Holds a guide roller and a rubber buffer at one corner of a pallet shuttle. Origin: the roller's axis at rail level; x outward, y toward the shuttle's end, z up.

- Mounting face: the flat side of an aluminium gear case at x = −32, up to y = 34, from z = 7 to 106.
- The roller is 46 mm across and runs from z = 43 to 65 on an upright 12 mm pin, held from below only. The pin's spacer stands at z = 41; its flange, 12 thick, needs room beneath and must stay 15 above the rail.
- The buffer's M8 stud comes through a sheet panel along y, at x = −21, z = 60, and reaches 8 mm past the panel's inner face at y = 35.
- The side panel is open around the roller up to z = 72. Elsewhere its inner face lies at x = 5 and turns with a 20 mm radius to the end, at y = 35.
- Loads: 1 kN sideways on the roller, about 1 kN along y from the buffer.
- Must go back in the same place after service.
- 400 a year, no castings.

Milled from 6061, the bracket is one piece with three jobs: a back wall on the gear case, a lug under the roller and a short end wall behind the buffer.

The lug runs from z = 28 to 41, so its top meets the spacer and the pin's flange ends 16 above the rail. The roller's push acts 19.5 mm above the lug's middle; 1 kN gives about 22 MPa beside the pin's hole.

One pocket forms the bay above the lug. It leaves a 6 mm back wall and a 9 mm end wall, each 3 mm from the roller, with a 9 mm corner radius for a stout cutter. The end wall is the thicker one because the buffer's M8 thread is cut in it and needs the stud's full 8 mm.

Two M8 screws hold the back wall, placed beside the roller where a key reaches them. Two 6 mm dowels, tight in the gear case and sliding in the bracket, bring it back to its place. One alone would fix it along y and z, but not its angle: the screws' 9 mm holes would let it turn about 0.8° either way, which would shift the buffer's thread by 0.6 mm. So the second dowel sits between the screws, at y = −35, z = 60.5; the gear case's designer is asked for a 6 mm hole to match. The lug narrows outward, and its end is rounded.

CAD program (OpenSCAD, mm):

```openscad
// Right corner bracket. z = 0 is the lug's underside, 28 above the rail.

$fn = 96;

HALF_WIDTH = 485;
HALF_LENGTH = 530;
CORNER_R = 22;
CORNER_X = HALF_WIDTH - CORNER_R;
SKIN = 2;
BUFFER_X = 457;
BUFFER_Z = 60;
ROLLER_X = 478;
ROLLER_Y = 493;
LUG_Z = [28, 41];
LUG_R = 15;
BRACKET_TOP = 80;
BRACKET_WALL = 6;
BRACKET_START = 448;
BRACKET_FILLET = 9;
BRACKET_SCREWS = [[458, 50], [458, 71]];
BRACKET_DOWELS = [[486, 73], [458, 60.5]];
LANE_JOINT = 400;
CASE_T = 46;
LANE_OUTSIDE = LANE_JOINT + CASE_T;
CLEARANCE_M8 = 9;

BRACKET_BACK = LANE_OUTSIDE - ROLLER_X;
BRACKET_FRONT = HALF_LENGTH - SKIN - ROLLER_Y;
BRACKET_H = BRACKET_TOP - LUG_Z[0];
BRACKET_NOSE = 9;
LUG_T = LUG_Z[1] - LUG_Z[0];

HOLE_DEPTH = 20;
eps = 0.01;

module bracket_plan() {
    start = BRACKET_START - ROLLER_Y;
    nose = CORNER_X - ROLLER_X;
    tail = [[BRACKET_BACK, start], [BRACKET_BACK + BRACKET_WALL, start]];
    lug = [[LUG_R, -8], [LUG_R, 8]];
    front = [[nose, BRACKET_FRONT], [BRACKET_BACK, BRACKET_FRONT]];

    // Only the lug's two corners are round; the others stay sharp.
    hull() {
        polygon(concat(tail, front));
        offset(r = LUG_R) offset(delta = -LUG_R)
            polygon(concat(tail, lug, front));
    }
}

// The room for the roller, above the lug.
module bracket_bay() {
    translate([BRACKET_BACK + BRACKET_WALL, BRACKET_FRONT - BRACKET_NOSE - 90])
        offset(r = BRACKET_FILLET) offset(delta = -BRACKET_FILLET)
            square([70, 90]);
}

// A level hole from the back face; place is (y, z) on the machine.
module back_hole(diameter, place) {
    translate([BRACKET_BACK - eps, place[0] - ROLLER_Y, place[1] - LUG_Z[0]])
        rotate([0, 90, 0])
            cylinder(d = diameter, h = HOLE_DEPTH + eps);
}

module bracket_holes() {
    for (place = BRACKET_SCREWS) back_hole(CLEARANCE_M8, place);
    for (place = BRACKET_DOWELS) back_hole(6, place);

    // Buffer
    translate([BUFFER_X - ROLLER_X, BRACKET_FRONT + eps, BUFFER_Z - LUG_Z[0]])
        rotate([90, 0, 0])
            cylinder(d = 8, h = HOLE_DEPTH + eps);
}

difference() {
    linear_extrude(BRACKET_H) bracket_plan();
    translate([0, 0, LUG_T]) linear_extrude(BRACKET_H) bracket_bay();
    translate([0, 0, -eps]) cylinder(d = 12, h = LUG_T + 2 * eps);
    bracket_holes();
}
```
